Two parallel rails join the ends of a gripper frame that hangs over fibre bales. Distances run from the left end bar's inner face.

- Left end bar at 0 and a cross plate at 1,030 mm; the rail is welded between them. Both are 50 mm high where they meet it. Beside each rail the plate has two 8 mm holes for air tubes, 18 to 42 mm above its lower edge and 1 mm from the rail's inner side.
- On top, a lug 20 mm thick is welded at 1,005 mm, its middle 7 mm outside the rail's; one of the two rails also carries a light plate there, from 708 to 966 mm and out to 82 mm past the rail's outer side. On its outer side a rib is welded at 530 mm and needs a flat at least 40 mm high.
- The rail may not stand above or below the end bar, because arms fold down over the frame and bales lie under it.
- The load hangs at the frame's ends, while one support rolls up to 275 mm inward. This bends each rail with 80 N m.
- Lint must find no pockets.
- 24 a year, painted with the frame.

80 N m is little for a rail 50 mm high, so weight and a clean surface count more than strength. A hollow section of 30 × 50 mm with 2.5 mm walls bends at 80,000 / 4,500 = 18 MPa. Plain S235 is enough.

Its corners have a 5 mm radius, which leaves exactly the 40 mm flat that the rib needs on the side. The top's flat is 20 mm wide, but only 13 mm of the lug rest on it: the other 7 mm hang over the rounded corner and 2 mm past the side. The gap beneath, up to 5 mm high, would hold lint, so weld fills it along the lug's whole foot. The light plate leaves the same gap over that corner for 258 mm, which is filled with polyurethane sealant after painting.

It is sawn square to 1,030 mm. The end bar and the cross plate close it, so no lint gets in and it holds its shape in twist better than an open channel. A closed tube needs a vent while it is welded: a 4 mm hole near the middle of the underside, where nothing settles. Left open, it would let lint in, so the same sealant fills it flush after painting.

At the cross plate, a weld on the rail's inner side would run into the tube holes. It is left out there from 15 to 45 mm above the lower edge, and the same sealant closes the seam.

The model, in CadQuery:

```python
"""Head rail. The left end bar's inner face, the brief's 0, lies at x = -508; z points up."""

import cadquery as cq

HEAD_RAIL = (30, 50)
HEAD_RAIL_T = 2.5
BAR_X = (-523, 607)
BAR = (30, 50)
BULKHEAD_X = 522


def span(pair):
    return pair[1] - pair[0]


def rounded_bar(w, h, r, ends):
    return (
        cq.Workplane("YZ", origin=(ends[0], 0, 0))
        .rect(w, h)
        .extrude(span(ends))
        .edges("|X")
        .fillet(r)
    )


def box_section(w, h, wall, ends):
    outer = rounded_bar(w, h, 2 * wall, ends)
    return outer.cut(rounded_bar(w - 2 * wall, h - 2 * wall, wall, ends))


RAIL_ENDS = (BAR_X[0] + BAR[0] / 2, BULKHEAD_X)

# Weld fills the gap under the lug. At the cross plate the inner side has no weld from 15 to 45 above the lower edge.
# After painting, polyurethane sealant closes that seam, the vent and the gap under the light plate.
rail = box_section(*HEAD_RAIL, HEAD_RAIL_T, RAIL_ENDS)
vent = cq.Workplane("XY", origin=(0, 0, -HEAD_RAIL[1] / 2)).circle(4 / 2).extrude(HEAD_RAIL_T)
rail = rail.cut(vent)  # vent for welding, filled after painting

result = rail
```
